This is the outer front wall of an indoor pallet shuttle, 60 a year. Sizes in mm run from the floor on the centre line, x right as seen from the front, y rearward. It is welded to the nose top at height 357 and to the frame behind it; its outer face follows that edge through (±605, −450), (±605, −770) and (±415, −880), and it stays above 170, the height at which a safety scanner looks out under it. The front takes a 22 stop button at x 0, height 278; a display at x −200, height 264, with M3 screws 124 apart and a cable; and M5 bumper screws at x 0 and ±300, height 192, with a lead at x 60. Each slanted face, 120 from its front corner, takes another bumper screw and, at height 265, a lamp with four 17 x 69 bars 40 apart and M4 screws 88 apart in height. The left side takes a 22 reset button at y −570 and a 76 square switch recess at y −660, both at height 278. Buffer blows of 15 kN cross it at x 385 between 50 x 90 pads.

One wall has to turn four corners and hold everything a person touches at the front. I fold it from a single blank of 3 mm S235, about 1.9 m long, with bends of 60, 30, 30 and 60 degrees. Three separate panels would put seams at the corners, where the bumper and lamps sit. All openings are laser-cut in the flat, so their positions need no jig.

The wall runs from 180 to 357 mm. That leaves the bumper screws 12 mm above the lower edge, and the edge 10 mm above the scanner's plane. The lamp slots are 18 x 70 mm, which gives each bar 0.5 mm all round and leaves 22 mm of steel between slots. Three millimetres of sheet holds six turns of the display's M3 threads. The buffer blow only squeezes the sheet: 15,000 N over 50 x 90 mm is 3.3 MPa. Powder coating suits indoor use; it follows the welding, with the threads masked.

The model, in CadQuery:

```python
"""Front skirt."""

import math
import cadquery as cq

BOTH = (-1, 1)
CLEAR = {3: 3.4, 4: 4.5, 5: 5.5, 6: 6.6, 8: 9, 10: 11, 12: 13.5, 14: 16, 16: 17.5}
HALF_W, HALF_L, SKIRT_Z, DECK_Z, SKIN = 605, 880, 180, 360, 3
CORNER_X, CORNER_ANGLE = 190, 30
CORNER_Y = CORNER_X * math.tan(math.radians(CORNER_ANGLE))
CORNER_R = 5
NOSE_Y = 450
FACE_Z, BUTTON_D = 278, 22.3  # IEC 60947-5-1 panel hole
DISPLAY_AT = (-200, 264)
DISPLAY_SCREWS = (-62, 62)
RESET_Y = -570  # in the left side
SWITCH_Y = -660
SWITCH_WINDOW = 76
EDGE_Z = 192
EDGE_SCREWS = (-300, 0, 300)
EDGE_LEAD_X = 60
LAMP_Z = 265
LAMP_ALONG = 120
LAMP_BAR = (18, 70)
LAMP_PITCH = 40
LAMP_SCREWS = (-44, 44)
LAMP_BAR_R = 4
FRAME_TOP = DECK_Z - SKIN


def nose(inset, radius):
    """A solid block with the nose's outline, set in from the skirt's outer face."""
    side_x, front_y = HALF_W - inset, inset - HALF_L
    bend_y = CORNER_Y - HALF_L + inset * math.tan(math.radians(90 - CORNER_ANGLE) / 2)
    bend_x = HALF_W - CORNER_X - inset * math.tan(math.radians(CORNER_ANGLE) / 2)
    return (
        cq.Workplane("XY", origin=(0, 0, SKIRT_Z))
        .polyline([
            (-side_x, -NOSE_Y), (-side_x, bend_y), (-bend_x, front_y),
            (bend_x, front_y), (side_x, bend_y), (side_x, -NOSE_Y),
        ])
        .close()
        .extrude(FRAME_TOP - SKIRT_Z)
        .edges("|Z")
        .filter(lambda e: e.Center().y < -NOSE_Y - 1)
        .fillet(radius)
    )


def lamp_face(side):
    """The middle of a corner lamp on the skirt's outer face, z looking out."""
    turn = math.radians(CORNER_ANGLE)
    c, s = math.cos(turn), math.sin(turn)
    origin = (side * (HALF_W - CORNER_X + LAMP_ALONG * c), -HALF_L + LAMP_ALONG * s, LAMP_Z)
    return cq.Workplane(cq.Plane(origin, (c, side * s, 0), (side * s, -c, 0)))


def holes(body, face, d, points, depth=-SKIN):
    return body.copyWorkplane(face).pushPoints(points).circle(d / 2).cutBlind(depth)


lamp_bars = (
    cq.Sketch()
    .rarray(LAMP_PITCH, 1, 4, 1)
    .rect(*LAMP_BAR)
    .reset()
    .vertices()
    .fillet(LAMP_BAR_R)
)
switch_window = cq.Sketch().rect(SWITCH_WINDOW, SWITCH_WINDOW).vertices().fillet(6)

front = cq.Workplane("XZ", origin=(0, -HALF_L, 0))
left = cq.Workplane("YZ", origin=(-HALF_W, 0, 0))

skirt = nose(0, CORNER_R + SKIN).cut(nose(SKIN, CORNER_R))

for side in BOTH:
    lamp = lamp_face(side)
    skirt = skirt.cut(lamp.placeSketch(lamp_bars).extrude(-SKIN))
    skirt = holes(skirt, lamp, CLEAR[4], [(0, v) for v in LAMP_SCREWS])
    # the safety edge's screw below the lamp
    skirt = holes(skirt, lamp, CLEAR[5], [(0, EDGE_Z - LAMP_Z)])

skirt = holes(skirt, front, BUTTON_D, [(0, FACE_Z)])
skirt = holes(skirt, front, CLEAR[5], [(x, EDGE_Z) for x in EDGE_SCREWS])
skirt = holes(skirt, front, 9, [(EDGE_LEAD_X, EDGE_Z)])
skirt = holes(skirt, front, 3, [(DISPLAY_AT[0] + x, DISPLAY_AT[1]) for x in DISPLAY_SCREWS])
skirt = holes(skirt, front, 20, [DISPLAY_AT])

skirt = holes(skirt, left, BUTTON_D, [(RESET_Y, FACE_Z)], SKIN)
skirt = skirt.cut(
    cq.Workplane("YZ", origin=(-HALF_W, SWITCH_Y, FACE_Z)).placeSketch(switch_window).extrude(SKIN)
)

result = skirt
```
